Each of a servo motor's two cable sockets needs a cover for when no plug is fitted. The cover must not get lost, and the joint under the socket needs a seal as well; one piece should do both.

- Datum: the flat seat under the socket's flange, on the socket's axis.
- Flange: 38 mm square, 3 mm thick, M3 screws on a 30 × 30 mm pattern, 0.8 mm above the seat when tight.
- Seat opening: 34 mm across, with bosses at the screws.
- Socket collar: 33 mm diameter, from 9.8 to 21.5 mm above the seat.
- Pushed on and pulled off by hand, with gloves; hangs aside while a plug is in.
- Powder dust, hose water, some oil.
- Room: 30 mm round the axis, 27 mm above the seat.
- 20,000 a year.

Cap, strap and gasket in one moulding means nothing can be lost, because the socket's own screws clamp the gasket end. Nitrile resists the oil and stretches over the collar.

The cap's bore is 32.4 mm on the 33 mm collar, so it grips by 0.6 mm, and a flared 33.6 mm mouth starts it. The skirt is about 2 mm thick and 14.7 mm high with the top. A 40 mm brim and a tab reaching 24 mm from the axis give gloved fingers a hold.

The gasket is 39 mm square and 1 mm thick, squeezed by a fifth under the flange. Its hole is also 33.6 mm, as wide as the cap's mouth, so the mould's core can draw out of the cap straight through it. The strap is 9 × 1.5 mm and bows out to 27 mm, thin enough to bend aside.

The model, in CadQuery:

```python
"""Dust cap. Cap, tether and the socket's gasket, moulded in one; z = 0 under the gasket."""

import cadquery as cq

CLEARANCE = {3: 3.4, 4: 4.5, 5: 5.5}
GASKET_T, GASKET_GAP = 1, 0.8  # under the sockets, free and squeezed
SOCKET_T = 3
SOCKET_CORNER = 2
SOCKET_PITCH = 30
COLLAR_D = 33
SOCKET_H = 17.7
CAP_D, CAP_H, CAP_GRIP, BRIM_D, BRIM_T = 36.5, 14.7, 0.3, 40, 2
CAP_RING, CAP_RING_DEEP, TAB_D, TAB_REACH = (27.5, 33), 0.3, 8, 24
TETHER_W, TETHER_T, TETHER_REACH, TETHER_BEND = 9, 1.5, 27, 8.5
GASKET_W = 39

SOCKET_SCREWS = [(i * SOCKET_PITCH / 2, j * SOCKET_PITCH / 2) for i, j in ((1, 1), (-1, 1), (-1, -1), (1, -1))]
CAP_TOP = (GASKET_T + GASKET_GAP) / 2 + SOCKET_T + SOCKET_H + BRIM_T
CAP_INSIDE = [(COLLAR_D / 2 + CAP_GRIP, CAP_TOP - CAP_H), (COLLAR_D / 2 - CAP_GRIP, CAP_TOP - CAP_H + 1), (COLLAR_D / 2 - CAP_GRIP, CAP_TOP - BRIM_T)]

under, inner, root = CAP_TOP - BRIM_T, TETHER_REACH - TETHER_T, BRIM_D / 2 - 2
disc, rim, floor = *(d / 2 for d in CAP_RING), CAP_TOP - CAP_RING_DEEP

cap = (
    cq.Workplane("XZ")
    .moveTo(0, under)
    .lineTo(*CAP_INSIDE[2])
    .lineTo(*CAP_INSIDE[1])
    .lineTo(*CAP_INSIDE[0])
    .lineTo(CAP_D / 2 - 0.5, CAP_TOP - CAP_H)
    .tangentArcPoint((CAP_D / 2, CAP_TOP - CAP_H + 0.5), relative=False)
    .lineTo(CAP_D / 2, under)
    .lineTo(BRIM_D / 2, under)
    .lineTo(BRIM_D / 2, CAP_TOP - 0.6)
    .tangentArcPoint((BRIM_D / 2 - 0.6, CAP_TOP), relative=False)
    .lineTo(rim, CAP_TOP)
    .lineTo(rim - CAP_RING_DEEP, floor)
    .lineTo(disc + CAP_RING_DEEP, floor)
    .lineTo(disc, CAP_TOP)
    .lineTo(0, CAP_TOP)
    .close()
    .revolve(360, (0, 0), (0, 1))
)

tab = (
    cq.Workplane("XY", origin=(0, 0, under))
    .polyline([(-TAB_D, -root + 0.5), (-TAB_D / 2, -BRIM_D / 2), (-TAB_D / 2 + 1, -TAB_REACH),
               (TAB_D / 2 - 1, -TAB_REACH), (TAB_D / 2, -BRIM_D / 2), (TAB_D, -root + 0.5)])
    .close()
    .extrude(BRIM_T)
    .edges("|Z").edges("<<Y[-2]").fillet(2)
    .edges("|Z and <Y").fillet(3)
)

bend = TETHER_REACH - TETHER_BEND  # where the tether starts to curve
inner_bend = TETHER_BEND - TETHER_T
tether = (
    cq.Workplane("YZ")
    .moveTo(root, 0)
    .lineTo(bend, 0)
    .tangentArcPoint((TETHER_REACH, TETHER_BEND), relative=False)
    .lineTo(TETHER_REACH, CAP_TOP - TETHER_BEND)
    .tangentArcPoint((bend, CAP_TOP), relative=False)
    .lineTo(root, CAP_TOP)
    .lineTo(root, CAP_TOP - TETHER_T)
    .lineTo(bend, CAP_TOP - TETHER_T)
    .tangentArcPoint((inner, CAP_TOP - TETHER_BEND), relative=False)
    .lineTo(inner, GASKET_T + inner_bend)
    .tangentArcPoint((bend, GASKET_T), relative=False)
    .lineTo(root, GASKET_T)
    .close()
    .extrude(TETHER_W / 2, both=True)
)

gasket = (
    cq.Workplane("XY")
    .rect(GASKET_W, GASKET_W)
    .extrude(GASKET_T)
    .edges("|Z").fillet(SOCKET_CORNER)
    .faces(">Z").workplane(origin=(0, 0, GASKET_T))
    .hole(2 * CAP_INSIDE[0][0])
    .pushPoints(SOCKET_SCREWS)
    .hole(CLEARANCE[3])
)

result = cap.union(tab).union(tether).union(gasket)
```
